We need a plug for the closed end of a small air cylinder, two to a product and 10,000 a year. Measure depths from the body's rear face.

The bore mouth is 18 mm in diameter down to 2.6 mm, tapers to 17 mm at 4.1 mm and keeps that down to a shoulder at 10 mm. Behind the shoulder it is 16.6 mm, and from 17 mm on it is the 16 mm bore. An 18 mm bore circlip, 1 mm thick, holds the plug; its inner face lies at 2.5 mm. The circlip must always snap in. An O-ring of 14.5 × 1.5 seals in the 17 mm part.

Air enters through a 2.8 mm side hole centred at 13 mm and must reach the piston freely. The piston stops at 18.9 mm. A urethane washer, 11 × 7 × 2, goes on the plug's inner end and should stay 0.5 mm clear of it. If the outside stops are removed, the piston lands on this washer. Proof pressure is 1.05 MPa.

At proof pressure the plug pushes on its circlip with 1.05 MPa × 227 mm² = 238 N, which is light work for 6061-T6. It is round throughout, so I turn it from bar and anodise it.

The flange is 16.9 mm in diameter and 7.3 mm long. Between shoulder and circlip there are 7.5 mm, so 0.2 mm of end play always lets the circlip in. The O-ring groove is 14.6 mm at its floor: the gland is 1.2 mm deep and squeezes the 1.5 mm cord by 0.3 mm.

Past the shoulder a 13 mm neck leaves 1.8 mm all round for air from the side hole, and 1.5 mm at its tip, where the 16 mm bore begins. It is 7.6 mm long and ends in a 10.6 × 1 mm recess, which grips the 11 mm washer and leaves it 1 mm proud. A 9 mm hollow from outside removes weight and leaves 2 mm of wall in the neck.

CAD program (build123d, mm):

```python
"""Rear cap: the plug's shoulder lies at z = 0, 9.8 mm deep from the body's rear face, and z points into the bore."""

import math
from build123d import *

LEAD_IN = 0.3
EDGE_BREAK = 0.2
DRILL_POINT = 140
MOUTH, MOUTH_DEPTH = 17, 10  # the part of the bore mouth in which the plug seals, and its shoulder's depth
CLIP_EDGE = 1.5
CLIP_THICKNESS = 1
END_PLAY = 0.2  # between the plug and the body's shoulder, so that the circlip always enters
FLANGE_Y = MOUTH_DEPTH - END_PLAY
PLUG, PLUG_NECK = 16.9, 13
PLUG_GROOVE = 14.6
PLUG_GROOVE_WIDTH = 2
PLUG_LAND = 1.2
CAP_FLANGE = FLANGE_Y - CLIP_EDGE - CLIP_THICKNESS
CAP_NECK = 7.6
CAP_HOLLOW, CAP_HOLLOW_DEPTH = 9, 10
CUSHION_SEAT, CUSHION_RECESS = 10.6, 1
DOWN = (0, 0, -1)
RIGHT = (1, 0, 0)
REAR = (0, 1, 0)
ON_FLOOR = (Align.CENTER, Align.CENTER, Align.MIN)
HANGING = (Align.CENTER, Align.CENTER, Align.MAX)


def facing(point, way):
    """A place whose z axis points that way."""
    return Plane(point, x_dir=REAR if way[0] else RIGHT, z_dir=way).location


def outline(corners):
    """A face through corners (u, v), or (u, v, radius) where they are rounded."""
    with BuildSketch() as sketch:
        with BuildLine():
            Polyline([corner[:2] for corner in corners], close=True)
        make_face()
        for u, v, radius in (corner for corner in corners if len(corner) == 3):
            fillet(sketch.vertices().sort_by_distance((u, v, 0))[0], radius)
    face = sketch.face()
    return face if face.normal_at().Z > 0 else -face


def turned(contour):
    """A solid of revolution about z from (diameter, z) corners."""
    with BuildPart() as part:
        with BuildSketch(Plane.XZ):
            add(outline([(d / 2, z) for d, z in contour]))
        revolve(axis=Axis.Z)
    return part.part


def point_of(d):
    return d / 2 / math.tan(math.radians(DRILL_POINT / 2))


def drilled(d, depth, lead=EDGE_BREAK, flat=False):
    """The room of a hole that goes down from z = 0, with a chamfered mouth."""
    mouth = [(d + 2 * lead, 0), (d, -lead)] if lead else [(d, 0)]
    return turned([(0, 0), *mouth, (d, -depth), (0, -depth - (0 if flat else point_of(d)))])


def closure(flange, neck):
    """The plug without its hollow: the shoulder at z = 0, an O-ring groove below it, and a neck that the air flows round."""
    with BuildPart() as plug:
        Cylinder(PLUG / 2, flange, align=HANGING)
        Cylinder(PLUG_NECK / 2, neck, align=ON_FLOOR)
        chamfer([*plug.faces().sort_by(Axis.Z)[0].edges(), *plug.faces().sort_by(Axis.Z)[-1].edges()], LEAD_IN)
        with BuildSketch(Plane.XY.offset(-PLUG_LAND)):
            Circle(MOUTH / 2)
            Circle(PLUG_GROOVE / 2, mode=Mode.SUBTRACT)
        extrude(amount=-PLUG_GROOVE_WIDTH, mode=Mode.SUBTRACT)
        with Locations((0, 0, neck)):
            add(drilled(CUSHION_SEAT, CUSHION_RECESS, EDGE_BREAK, flat=True), mode=Mode.SUBTRACT)
    return plug.part


with BuildPart() as cap:
    add(closure(CAP_FLANGE, CAP_NECK))
    with Locations(facing((0, 0, -CAP_FLANGE), DOWN)):
        add(drilled(CAP_HOLLOW, CAP_HOLLOW_DEPTH, LEAD_IN), mode=Mode.SUBTRACT)

result = cap.part
```
